This air drive bends one finger joint of a rehabilitation glove, and straightens it again. It lies on the back of the finger, between two mounts.

- Each mount has a socket of 9.7 mm bore, 8 mm deep. The drive's ends are cemented in, and air passes through both.
- With the hand half closed, the mounts' faces are 27 mm apart along the drive's axis, and at 22° to each other.
- The joint's centre is 20 mm below that axis. The joint moves from straight to 90°.
- Supply: +150 kPa to close, -80 kPa to open.
- It must push at least 12 N at half grip and pull at least 7.5 N with the finger straight.
- The neighbouring finger's drive is 20 mm away, centre to centre.
- About 300 strokes a day for a year.
- Quantity: 120,000 a year.

From half closed to 90° the drive must grow by 20 × 1.19 = 24 mm, and to straight it must shrink by 8 mm. Only deep, thin folds do both, so it is blow moulded in a soft PVC elastomer without a yield point.

Eleven folds go from a pitch of 2.45 mm to 4.6 mm stretched and 1.75 mm squeezed. They close at 1.6 mm. Each fold has over 7 mm of wall to unfold.

The crests are 16.5 mm across and the roots 10 mm. The mean area of 130 mm² gives 19.5 N of push and 10.4 N of pull, before the folds' own spring. The drive has no guide, so it arches away from a finger that resists. It then gives about 0.3 N m half closed, which is 15 N at 20 mm and still over the 12 N needed, but only 0.1 N m, or 5 N, in the fist. Walls are 0.3 mm at the crest, where blowing thins them most, and 0.5 mm at the root.

It is blown with its 22° bend, and so is free of stress in the half-closed hand. The necks are 9.4 mm across, which leaves 0.15 mm for cement. Two parallel knives trim them.

The necks are hardly blown up, so they keep the parison's section. The folds need 51 mm² of it, which makes a neck wall of 2.3 mm round an air way of 4.8 mm. A neck wall of 0.4 mm would hold only 11 mm², which this process cannot give. The mould shapes only the outside.

The part in build123d (millimetres):

```python
"""Short bellows."""

import math
from build123d import *

CREST_D, ROOT_D = 16.5, 10
CREST_WALL, ROOT_WALL = 0.3, 0.5  # the wall thins as it is blown outward
CREST_R, ROOT_R = 0.75, 0.3  # a fold is hollow out to its crest, and closes to a pitch of 1.6
# A neck keeps the parison's section of 51 mm2, which leaves an air way of 4.8
NECK_D, NECK_LENGTH, NECK_WALL, NECK_LEAN = 9.4, 7.9, 2.3, 20  # NECK_LEAN: the most that an open neck leans to its knife
SHOULDER_WALL = 0.4  # along the axis, where a neck opens into its first fold
TIP_NECK_LENGTH = 5.5  # the shut neck of the kinds in TIPS; the short bellows has none
BELLOWS = {"Short bellows": (27, 22, 11), "Knuckle bellows": (33, 13, 11), "Middle bellows": (32, 40, 11),
           "Tip bellows": (43, 57, 14), "Long tip bellows": (49, 62, 16), "Short tip bellows": (33, 50, 12)}
TIPS = ("Tip bellows", "Long tip bellows", "Short tip bellows")


def spot(place, x=0, y=0, z=0):
    return (place * Pos(x, y, z)).position


def along(kind, s):
    """The place s along a bellows' axis from its first fold. The necks run on straight."""
    length, bend, _ = BELLOWS[kind]
    radius, bent = length / math.radians(bend), min(max(s, 0), length)
    return Rot(0, -min(bend / 2, NECK_LEAN), 0) * Pos(0, 0, -radius) * Rot(0, bend * bent / length, 0) * Pos(s - bent, 0, radius)


def round_turn(centre, radius, slope, steps):
    """Points (along the axis, radius) round a crest, or round a root if the radius is negative, in steps to the flank on each side."""
    turns = [(math.pi / 2 - slope) * k / steps for k in range(-steps, steps + 1)]
    return [(abs(radius) * math.sin(turn), centre + radius * math.cos(turn)) for turn in turns]


def fold_outline(kind, inside, steps=1):
    """The points round a root and round a crest, on the outer or the inner skin."""
    length, _, folds = BELLOWS[kind]
    half, crest, root = length / folds / 2, CREST_D / 2 - CREST_R, ROOT_D / 2 + ROOT_R
    crest_r, root_r = CREST_R - CREST_WALL * inside, ROOT_R + ROOT_WALL * inside
    slope = math.atan2(half, crest - root) - math.asin((crest_r + root_r) / math.hypot(half, crest - root))
    return round_turn(root, -root_r, slope, steps), round_turn(crest, crest_r, slope, steps)


def bellows_skin(kind, inside, past):
    """The outer or inner skin of a bellows as a solid, with its open necks longer by past."""
    length, _, folds = BELLOWS[kind]
    wall, outlines = SHOULDER_WALL * inside, fold_outline(kind, inside)
    neck = NECK_D / 2 - NECK_WALL * inside
    shoulder = [(wall, neck), (wall + ROOT_R, ROOT_D / 2 + ROOT_R)]
    # Each turn of the outline is one ring, or three round a radius, as (place along the axis, shift, radius)
    turns = [[(-NECK_LENGTH - past, 0, neck)], *([(0, x, r)] for x, r in shoulder)]
    turns += [[(length * k / folds / 2, x, r) for x, r in outlines[k % 2]] for k in range(1, 2 * folds)]
    turns += [[(length, -x, r)] for x, r in shoulder[::-1]]
    turns.append([(length + (TIP_NECK_LENGTH - NECK_WALL * inside if kind in TIPS else NECK_LENGTH + past), 0, neck)])
    faces, ends = [], []
    for side in (0, 180):
        rings = [[along(kind, s) * Rot(side, 0, 0) * Edge.make_three_point_arc((x, r, 0), (x, 0, r), (x, -r, 0)) for s, x, r in turn] for turn in turns]
        faces += [Face.make_surface_from_curves(a[-1], b[0]) for a, b in zip(rings, rings[1:])]
        faces += [Face.revolve(Edge.make_three_point_arc(*(ring @ 0 for ring in turn)), 180, Axis(turn[0].arc_center, turn[0].normal()))
                  for turn in rings if len(turn) > 1]
        ends.append((rings[0][0], rings[-1][0]))
    return Solid(Shell([*faces, *(Face(Wire(halves)) for halves in zip(*ends))]))


kind = "Short bellows"

ends = [spot(along(kind, s), z=-NECK_D / 2).X for s in (-NECK_LENGTH, BELLOWS[kind][0] + NECK_LENGTH)]
with BuildPart() as part:
    add(bellows_skin(kind, False, 3))
    add(bellows_skin(kind, True, 4), mode=Mode.SUBTRACT)
    split(bisect_by=Plane.YZ.offset(ends[0]), keep=Keep.TOP)
    if kind not in TIPS:
        split(bisect_by=Plane.YZ.offset(ends[1]), keep=Keep.BOTTOM)

result = part.part
```
